On top of a robot's inner arm, twelve screw heads and a grease plug lie open at the shoulder. This cover closes them off from dirt and fingers.
- It lies in a milled recess, 144.6 x 144.6 mm, 1.5 mm deep, with R8.3 corners.
- Four M3 threads, 7.5 mm deep, stand in the recess floor on a 124 x 124 mm square about its centre.
- All screw heads and the plug end below the recess floor.
- Nothing moves over this spot, so up to 3 mm may stand above the arm.
- It comes off for greasing and carries no machine load.
- The arm is anodised aluminium, used in a dry workshop. 500 covers a year.

A flat closure without load needs no more than sheet. I use 1.5 mm 5052 aluminium, which fills the recess to the arm's surface and can be anodised to match.

The blank is 144 mm square with R8 corners. That leaves 0.3 mm all round, enough to drop in and lift out, and small enough to look closed.

The holes are plain, 3.4 mm for M3. A countersink for M3 would be about 1.7 mm deep, more than the sheet's thickness, so the screws are button heads. They stand 1.65 mm proud, which the brief allows. With only an outline and round holes, one laser program makes the whole part, and no tool has to be paid for by 500 pieces.

The model, in FreeCAD:

```python
"""Shoulder cover."""

import FreeCAD as App
import Part
from FreeCAD import Vector


def corners_of(length, width):
    return [(sx * length / 2, sy * width / 2) for sx in (-1, 1) for sy in (-1, 1)]


CLEAR = {3: 3.4, 4: 4.5, 5: 5.5, 6: 6.6, 8: 9.0, 10: 11.0}
COVER_W = 144
COVER_T = 1.5
COVER_R = 8
BOLT_M = 3
BOLT_POINTS = corners_of(124, 124)


def drilled(shape, points, d, depth):
    holes = [Part.makeCylinder(d / 2, depth, Vector(x, y, 0)) for x, y in points]
    return shape.cut(holes)


def cover_blank(w, t):
    blank = Part.makeBox(w, w, t, Vector(-w / 2, -w / 2, 0))
    upright = [e for e in blank.Edges if e.BoundBox.ZLength > t / 2]
    return blank.makeFillet(COVER_R, upright)


cover = cover_blank(COVER_W, COVER_T)
cover = drilled(cover, BOLT_POINTS, CLEAR[BOLT_M], COVER_T)

result = cover
Part.show(result)
```
